A cover is wanted for the left side of the joint where a robot's head meets its neck; it hides the joint, tilts with it, and ends the head's hand-turned roll at 90 degrees each way so that the cable isn't twisted. With the tilt pivot as datum and the roll axis running forward, the tube inside has a 53 mm ring 38.4 to 40.6 mm ahead and lugs that stand 2.5 mm to each side of the middle plane, drilled 3.2 mm at 31 ahead and 29.5 above and below; the right-hand cover lies beyond them. The head's back starts about 44 mm ahead, with a 65 mm opening, and on its right a tab 8 mm high reaches in to 27.2 mm from the axis, 45.4 to 47.9 ahead. The head's inner sleeve turns within the opening, 52.4 mm across from 41.5 to 48.3 mm ahead and wider beyond. It is used indoors, in view, and 20,000 are needed a year.

The roll stop shapes this cover. When the head has turned 90 degrees, its tab stands straight above or below the axis and reaches 4 mm to the left. Two posts on the front face begin 4.1 mm left of the middle, 27 to 30.5 mm above and below the axis, and so meet the tab there. They reach 4.8 mm forward into the head's opening and stay inside its 65 mm.

The rest is a 2.5 mm shell, 28 mm long, that widens toward the head. Its front wall has a 53.2 mm opening that closes round the tube's 53 mm ring. The back is open, so the neck's tube can move as the head tilts.

Two deep wells take the screws from the left. They pass through the tube's lugs into the other cover, and so one pair of screws holds covers and tube together.

PC-ABS takes knocks and gives a clean visible face. The shell is moulded with its opening at the middle plane, and the posts lie along the draw.

The part in build123d (millimetres):

```python
"""Collar left."""

import functools
import math
from build123d import *

WALL = 2.5
DRAFT = math.tan(math.radians(0.7))
PILOT = 2.35
CLEAR = 3.2
SEAT = 2.5
BOSS, WELL, WELL_BOSS, SPIGOT = 6, 6.2, 9, 1.5
JOURNAL_D = 47
COLLAR_ROWS = [(-13.5, 32.5, 37.5), (-28, 33.3, 39.2), (-43.4, 37, 44.5)]  # y, half width, half height
COLLAR_SCREWS = [(-31, 29.5), (-31, -29.5)]
SIDE, FRONT = Plane.YZ, Plane.XZ  # heights on them are +x and -y


def cone(d, a, b, at=(0, 0), plane=Plane.XY, draft=1):
    """A post of diameter d at height a that narrows toward b; it widens if draft is negative."""
    foot = Plane(plane.from_local_coords((*at, a)), plane.x_dir, plane.z_dir * math.copysign(1, b - a))
    return Solid.make_cone(d / 2, d / 2 - draft * DRAFT * abs(b - a), abs(b - a), foot) if draft else Solid.make_cylinder(d / 2, abs(b - a), foot)


def rod(d, a, b, at=(0, 0), plane=Plane.XY):
    return cone(d, a, b, at, plane, 0)


def block(x, y, z):
    return Solid.make_box(x[1] - x[0], y[1] - y[0], z[1] - z[0], Plane((x[0], y[0], z[0])))


def outline(points, radius=0, gap=0):
    """A polygon with round corners, drawn in by gap."""
    area = sum(a[0] * b[1] - a[1] * b[0] for a, b in zip(points, [*points[1:], points[0]]))
    corners = []
    for k, point in enumerate(points):
        one, two = ((Vector(b) - Vector(a)).normalized().rotate(Axis.Z, math.copysign(90, area)) for a, b in ((points[k - 1], point), (point, points[(k + 1) % len(points)])))
        corners.append(Vector(point) + (one + two) * gap / (1 + one.dot(two)))
    face = Face(Wire.make_polygon(corners))
    return (face.fillet_2d(radius - gap, face.vertices()) if radius else face).outer_wire()


def slab(points, a, b, plane=Plane.XY, radius=0, draft=1):
    """The polygon at height a, drafted toward b."""
    return Solid.make_loft([plane.offset(a) * outline(points, radius), plane.offset(b) * outline(points, radius, draft * DRAFT * abs(b - a))], True)


def rect(u0, u1, v0, v1):
    return [(u0, v0), (u1, v0), (u1, v1), (u0, v1)]


def drafted(profile, wall):
    """A side profile that draws in as it leaves the parting."""
    return Solid.make_loft([SIDE.offset(x) * profile(wall + x * DRAFT) for x in (-3, 70)], True)


@functools.cache
def collar_hull(wall=0):
    wires = []
    for y, wide, high in COLLAR_ROWS:
        w, h, foot = wide - wall, high - wall, -bool(wall)
        poles = [(foot, -h), (0.35 * w, -0.98 * h), (w, -0.62 * h), (w, 0), (w, 0.62 * h), (0.35 * w, 0.98 * h), (foot, h)]
        poles = [(x, y + 3 * (wall > 0 and y == COLLAR_ROWS[0][0]), z) for x, z in poles]
        wires.append(Wire([Edge.make_bspline(poles, [0, 0, 0, 0, 1, 2, 3, 4, 4, 4, 4], 3), Edge.make_line(poles[-1], poles[0])]))
    return Solid.make_loft(wires) & drafted(lambda gap: outline(rect(COLLAR_ROWS[-1][0] + 0.8, COLLAR_ROWS[0][0] - 1 + 2 * wall + bool(wall), -60, 60), 0, gap), wall)


@functools.cache
def behind(hull):
    """All that lies under a cover's outer skin: its room, a little of its wall, and the other side of the parting."""
    return hull(WALL - 0.6) + block((-90, 0.3), (-200, 200), (-150, 400))


def screw_wells(spots, spigot=SPIGOT):
    """Bosses that end at x and take a screw from outside, and their holes."""
    holes = [cone(WELL, x + spigot + SEAT, 70, (y, z), SIDE, -1) + rod(CLEAR, x - 1, x + 5, (y, z), SIDE) + rod(BOSS + 0.1, x - 1, x + spigot, (y, z), SIDE) for y, z, x in spots]
    return [cone(WELL_BOSS, x, 70, (y, z), SIDE, -1) for y, z, x in spots], holes


def screw_pilots(spots, hull):
    """Bosses that end at x and that the screws cut into, and their holes."""
    wall = lambda y, z: max(p.X for p, _ in hull(WALL).find_intersection_points(Axis((0, y, z), (1, 0, 0))))
    return [cone(BOSS - 0.1, x, 70, (y, z), SIDE, -0.8) for y, z, x in spots], [cone(PILOT, x, min(wall(y, z) - 1.5, x + 24), (y, z), SIDE, 0.8) for y, z, x in spots]


def cover(hull, side, bosses, holes, outside=()):
    with BuildPart() as shell:
        add(hull())
        add(hull(WALL), mode=Mode.SUBTRACT)
        add([boss & behind(hull) for boss in bosses] + list(outside))
        add(holes, mode=Mode.SUBTRACT)
        if side < 0:
            mirror(about=SIDE, mode=Mode.REPLACE)
    return shell.part


def collar_opening():
    return rod(JOURNAL_D + 6.2, 39.5, 50, plane=FRONT)


def roll_stops():
    """Two posts that the head's tab meets at 90 degrees each way."""
    return [slab(rect(-47.4, -42, *sorted((k * 27, k * 30.5))), 4.1, 10, SIDE) for k in (-1, 1)]


side = 1

spots = [(y, z, 2.5) for y, z in COLLAR_SCREWS]
bosses, holes = screw_wells(spots, 0) if side > 0 else screw_pilots(spots, collar_hull)

result = cover(collar_hull, side, bosses, holes + [collar_opening()], roll_stops() if side > 0 else ())
```
